A robot's elbow gearbox is hollow, and cables run through its middle. They need a fixed, oil-tight lining.

- Datum: the forearm's outer face, where the lining is fixed in a 54 mm H7 bore, 17 mm long. Oil lies behind this face.
- From there it runs freely through turning parts with a 60 mm bore, at up to 1,050 rpm.
- A lip seal for a 54 mm shaft runs on it from 249 to 257 mm. The seal turns 139° each way, at up to 128°/s. It is fitted first, and the lining is pushed through it from the oil side.
- The far end stands 4 to 10 mm past the seal.
- On the outer face, a cover leaves a recess of 62 mm diameter and 3 mm depth for a collar.
- Clear bore for the cables: at least 42 mm.
- A bell mouth at the far end and a cable grip at the outer face, both bought for a 46 mm bore, are pressed into the lining.
- The cables may pull sideways at the far end with 100 N.
- Quantity: 600 a year.

The seal's lip decides the outside: it needs a hard-wearing, ground surface, so I turn the tube from C45, induction-harden it under the seal to at least 45 HRC and grind it to 53.94 mm. That also slips into the 54 mm bore, where sealing compound fixes it and keeps the oil in.

A 60 mm collar, 3 mm thick, sets the depth and fits the cover's recess. From the face the tube is 263 mm long, which is 6 mm past the seal.

The bore is 46 mm and leaves a wall of 4 mm. Held at one end only, the tube must not bend into the turning parts 3 mm away. With 100 N at the end, 246 mm beyond the bore, it bends by 100 × 246³ / (3 × 206,000 × 196,000) = 0.012 mm.

Square outside corners are chamfered, and the surface is blackened against rust.

The far end must not damage the seal: a 0.6 mm chamfer would leave a tip of 52.7 mm, and the lip needs one of 50 mm to slide on. So the tube's last 5.4 mm are a cone, at 20° to the axis, down to 50 mm and with rounded edges. The cone begins at 257.6 mm, just past the seal, and leaves a wall of 2 mm at the tip.

The model, in CadQuery:

```python
"""Cable tube."""

import cadquery as cq

LEAD_IN = 0.6
PILOT_PLAY = 0.06  # comes off the spigot
ELBOW_REDUCER_OUTPUT = 85
A3_FACE = -75
A3_MOTOR_FACE = 97
CABLE_TUBE_D, CABLE_TUBE_BORE = 54, 46
CABLE_TUBE_TIP, CABLE_TUBE_CONE = 50, 5.4  # diameter and length of the seal's lead-in cone, at 20 degrees to the axis

CABLE_TUBE_R, CABLE_TUBE_LONG = (CABLE_TUBE_D - PILOT_PLAY) / 2, A3_MOTOR_FACE - A3_FACE + ELBOW_REDUCER_OUTPUT + 6
CONE_EDGES = [(CABLE_TUBE_TIP / 2, -CABLE_TUBE_LONG), (CABLE_TUBE_R, CABLE_TUBE_CONE - CABLE_TUBE_LONG)]  # rounded, to spare the seal's lip
CABLE_TUBE_PROFILE = [(CABLE_TUBE_BORE / 2, -CABLE_TUBE_LONG), *CONE_EDGES, (CABLE_TUBE_R, 0), (30, 0), (30, 3), (CABLE_TUBE_BORE / 2, 3)]

tube = cq.Workplane("XZ").polyline(CABLE_TUBE_PROFILE).close().revolve(360, (0, 0), (0, 1))
tube = (
    tube.edges("%CIRCLE")
    .filter(lambda e: e.radius() > CABLE_TUBE_BORE / 2 + 1 and e.Center().z < CABLE_TUBE_CONE - CABLE_TUBE_LONG + 1)
    .fillet(LEAD_IN)
)
# the ends of the bore and both rims of the flange
tube = (
    tube.edges("%CIRCLE")
    .filter(lambda e: round(e.radius(), 3) in (CABLE_TUBE_BORE / 2, 30))
    .chamfer(LEAD_IN)
)

result = tube
```
